This is the body of an outdoor right-angle gearbox. It holds two shafts whose axes cross at 90 degrees; that crossing is the datum.

- Three covers close it, two on the cross axis and one on the pinion axis. Their flange faces sit at 63.5 mm, over 0.5 mm of shims.
- Covers: 112 mm flanges with flats 98.4 mm apart; 77.98 mm pilots, 14 mm long (pinion 20 mm), with O-rings; four M8 screws on a 94 mm circle at 45 degrees, reaching 13 mm past the shims.
- Gears of 76 mm diameter enter through the openings.
- Two opposite mounting faces, parallel to both axes, each take four 3/8-16 bolts on a 107.95 mm square.
- Each mounting side takes a G1/4 oil plug, 4 mm high with washer. One takes a nameplate with 1.8 mm drive rivets, 53 mm apart. All stay below the mounting plane.
- Torque is 158 N m on each shaft.
- 3,000 a year.

The bearing covers must stay square to each other under load, so the body is one iron casting with no joint through a bore. Sand casting suits 3,000 a year and forms the oil room with a core held through the three openings.

The box is 130 mm square and 104.8 mm high, with 1 degree of draft from mid-height. The 78 mm bores pass the gears with 1 mm all round. A 30 degree lead-in protects the O-rings.

Plain walls are 7 mm. Above and below 24 mm from the axes the room narrows to 41 mm from the centre, leaving 22 mm of iron behind the flange seats. The M8 holes, 20 mm deep to the drill tip, stay blind.

Corner pads 3.2 mm high carry the mounting threads. Each oil port has a 1.5 mm deep spot face, so the plug ends 0.7 mm below the pads. An inner boss gives it 8.5 mm of thread.

CAD program (CadQuery, mm):

```python
"""Housing."""

from math import cos, radians, tan
import cadquery as cq

INCH = 25.4
DRILL_TIP = 140
WIDTH, HEIGHT, CORNER_R, DRAFT = 130, 104.8, 6.5, 1
PAD, PAD_H, PAD_SLOPE, PAD_R, PAD_BLEND, PAD_BREAK = 33.5, 3.2, 20, 3, 2.5, 0.5
ROOF = HEIGHT / 2 - PAD_H
MOUNT_SQUARE, MOUNT_D, MOUNT_PITCH, MOUNT_MOUTH = 4.25 * INCH, 3 / 8 * INCH, INCH / 16, 10.5  # 3/8-16 UNC
MOUNT_DRILL, MOUNT_DEPTH = 7.95, 17
SEAT, SEAT_D = 63, 114
BORE_D, BORE_LEAD, BORE_END = 78, 1.5, 39
WALL, FLANGED_WALL, ROOM_CORNER_R, ROOM_R = 7, 12, 10, 4
LEDGE, LEDGE_Z, PORT_BOSS_D, PORT_BOSS_H = 41, 24, 26, 3  # the bosses clear the bar that bores both cross bores in line
PORT_D = 13.16
PORT_SEAT_D, PORT_SEAT_DEPTH = 25, 1.5
SHIM_T = 0.2
THIN_SHIM_T = 0.15
BOSS_H = 17.5
FLANGE_AT = SEAT + SHIM_T + 2 * THIN_SHIM_T
BOSS_AT = FLANGE_AT + BOSS_H
SCREW_CIRCLE = 94
SCREW_D = 8
SCREW_PITCH = 1.25
SCREW_DRILL, SCREW_DEPTH, SCREW_MOUTH = 6.8, 15, 8.6
PLATE_AT = 50
RIVET_SPAN = 53
RIVET_DRILL = 1.7
RIVET_DEPTH = 5.5
FRONT = cq.Plane((0, 0, 0), (1, 0, 0), (0, -1, 0))
REAR = cq.Plane((0, 0, 0), (-1, 0, 0), (0, 1, 0))
RIGHT = cq.Plane((0, 0, 0), (0, 1, 0), (1, 0, 0))
TOP, BOTTOM = cq.Plane((0, 0, 0), (1, 0, 0), (0, 0, 1)), cq.Plane((0, 0, 0), (1, 0, 0), (0, 0, -1))
SIDES = (FRONT, REAR, RIGHT)
SCREW_AT = SCREW_CIRCLE / 2 * cos(radians(45))
SCREWS = [(x * SCREW_AT, y * SCREW_AT) for x, y in ((1, 1), (-1, 1), (-1, -1), (1, -1))]
MOUNTS = [(x * MOUNT_SQUARE / 2, y * MOUNT_SQUARE / 2) for x, y in ((1, 1), (-1, 1), (-1, -1), (1, -1))]
RIVETS = [(PLATE_AT, y * RIVET_SPAN / 2) for y in (1, -1)]


def half_section(*corners):
    """A profile to revolve about z, from corners (r, z)."""
    return cq.Workplane("XZ").polyline(corners).close()


def point(d, angle=DRILL_TIP):
    """Length of a drill's or countersink's cone."""
    return d / 2 / tan(radians(angle / 2))


def drill_depth(depth, pitch):
    return depth + 3 * pitch


def tapped_hole(d, pitch, drill, depth, mouth, angle=90):
    """A blind thread below z = 0, with its countersink and the drilled hole beneath it."""
    floor = -drill_depth(depth, pitch)
    profile = half_section((0, 0), (mouth / 2, 0), (d / 2, -point(mouth - d, angle)), (d / 2, -depth), (drill / 2, -depth),
                           (drill / 2, floor), (0, floor - point(drill)))
    return profile.revolve(360, (0, 0, 0), (0, 1, 0)).val()


def oil_room():
    """The cored room, narrower above and below for the tapped holes, with a boss behind each port"""
    ceiling = ROOF - WALL
    room = cq.Workplane("XY")
    for plain_wall, reach, height in ((WALL, WIDTH / 2 - FLANGED_WALL, LEDGE_Z), (WALL + 1, LEDGE, ceiling)):
        outline = cq.Sketch().rect(WIDTH / 2 - plain_wall + reach, 2 * reach).vertices().fillet(ROOM_CORNER_R)
        middle = (plain_wall - WIDTH / 2 + reach) / 2
        core = cq.Workplane("XY", origin=(middle, 0, 0)).placeSketch(outline).extrude(height, taper=DRAFT)
        room = room.union(core).faces(">Z").edges().fillet(ROOM_R)
    boss = cq.Solid.makeCone(PORT_BOSS_D / 2, PORT_BOSS_D / 2 + PORT_BOSS_H, PORT_BOSS_H,
                             cq.Vector(0, 0, ceiling - PORT_BOSS_H))
    return room.cut(cq.Workplane(obj=boss)).mirror("XY", union=True)


def housing_outside(pad_height=PAD_H):
    """The box and its eight pads, drafted from the parting at mid height."""
    pads = cq.Sketch().rarray(WIDTH, WIDTH, 2, 2).rect(2 * PAD, 2 * PAD).reset().vertices().fillet(PAD_R)
    outline = cq.Sketch().rect(WIDTH, WIDTH).vertices().fillet(CORNER_R)
    inside = 0.9 * WIDTH
    return (
        cq.Workplane("XY")
        .box(2 * WIDTH, 2 * WIDTH, ROOF, centered=(True, True, False))
        .union(cq.Workplane("XY", origin=(0, 0, ROOF)).placeSketch(pads).extrude(pad_height, taper=PAD_SLOPE))
        .edges(cq.selectors.BoxSelector((-inside, -inside, ROOF - 0.01), (inside, inside, ROOF + 0.01)))
        .fillet(PAD_BLEND)
        .intersect(cq.Workplane("XY").placeSketch(outline).extrude(HEIGHT, taper=DRAFT))
        .mirror("XY", union=True)
    )


def opening():
    """The seat of a flange, and the bore for its pilot with a lead-in for the O-ring."""
    mouth = BORE_D / 2 + BORE_LEAD * tan(radians(30))
    profile = half_section((0, BORE_END), (BORE_D / 2, BORE_END), (BORE_D / 2, SEAT - BORE_LEAD), (mouth, SEAT),
                           (SEAT_D / 2, SEAT), (SEAT_D / 2, BOSS_AT), (0, BOSS_AT))
    return profile.revolve(360, (0, 0, 0), (0, 1, 0)).val()


mount = tapped_hole(MOUNT_D, MOUNT_PITCH, MOUNT_DRILL, MOUNT_DEPTH, MOUNT_MOUTH)
screw = tapped_hole(SCREW_D, SCREW_PITCH, SCREW_DRILL, SCREW_DEPTH, SCREW_MOUTH)
housing = housing_outside().faces(">Z or <Z").edges().chamfer(PAD_BREAK).cut(oil_room())
for side in SIDES:
    housing = (
        housing.cut(cq.Workplane(obj=opening().moved(side.location)))
        .copyWorkplane(cq.Workplane(side).workplane(offset=SEAT))
        .pushPoints(SCREWS)
        .cutEach(lambda loc: screw.moved(loc), True)
    )
for face in (TOP, BOTTOM):
    housing = (
        housing.copyWorkplane(cq.Workplane(face).workplane(offset=HEIGHT / 2))
        .pushPoints(MOUNTS)
        .cutEach(lambda loc: mount.moved(loc), True)
        .copyWorkplane(cq.Workplane(face).workplane(offset=ROOF))
        .pushPoints([(0, 0)])
        .cboreHole(PORT_D, PORT_SEAT_D, PORT_SEAT_DEPTH, 2 * WALL)
    )
housing = (
    housing.copyWorkplane(cq.Workplane(TOP).workplane(offset=ROOF))
    .pushPoints(RIVETS)
    .hole(RIVET_DRILL, RIVET_DEPTH)
)

result = housing
```
